A flat antenna frame, about 3 kg with its patches, has to stand off the satellite's front panel so that the insulation blanket can run beneath it. It is held at 14 points, and each needs a distance piece.

From the panel's skin: the blanket is 5 mm thick, and the frame's underside lies at 20 mm. The frame is 4.76 mm plate with 6 mm holes. An M5 screw passes through frame and distance piece into an insert in the panel, drawn to about 4 kN. The nearest edge of the frame is 20 mm from a screw's axis, and nothing should show beyond it. The blanket can be cut out up to 45 mm across.

Launch gives 8 g in any direction. We need 14 a year.

At 8 g the whole antenna pulls with about 240 N, or 17 N a point, so the screw's 4 kN is the real load. The screw's 8.5 mm head spreads it through the 4.76 mm plate, at about 30° to the axis, to a ring 14 mm across on the spacer's top. Outside the frame's 6 mm hole that ring has 126 mm², so the spacer bears 32 MPa there; further down, over its full section of nearly 1,000 mm², 4 MPa. Any common aluminium alloy would do. 6061-T6 bar turns and drills easily.

Stiffness matters more than strength. A foot 36 mm wide under a height of only 20 mm keeps the spacer from rocking on the panel's thin skin, and it gives the frame a broad seat. It still stays 2 mm inside the frame's nearest edge and fits the cut-out in the blanket.

The 5.5 mm bore guides the M5 screw. The foot's edge has a 0.5 mm chamfer and the top edge 2 mm. The two faces are plain and square to the bore, since the 14 heights together decide how flat the frame lies.

CAD program (OpenSCAD, mm):

```openscad
// Pale spacer.

$fn = 96;

CLEAR = 5.5;
SPACER_D = 36;
SPACER_HIGH = 20;
BOTTOM_CHAMFER = 0.5;
TOP_CHAMFER = 2;

module spacer() {
    rotate_extrude()
        polygon([
            [CLEAR / 2, 0],
            [SPACER_D / 2 - BOTTOM_CHAMFER, 0],
            [SPACER_D / 2, BOTTOM_CHAMFER],
            [SPACER_D / 2, SPACER_HIGH - TOP_CHAMFER],
            [SPACER_D / 2 - TOP_CHAMFER, SPACER_HIGH],
            [CLEAR / 2, SPACER_HIGH]
        ]);
}

spacer();
```
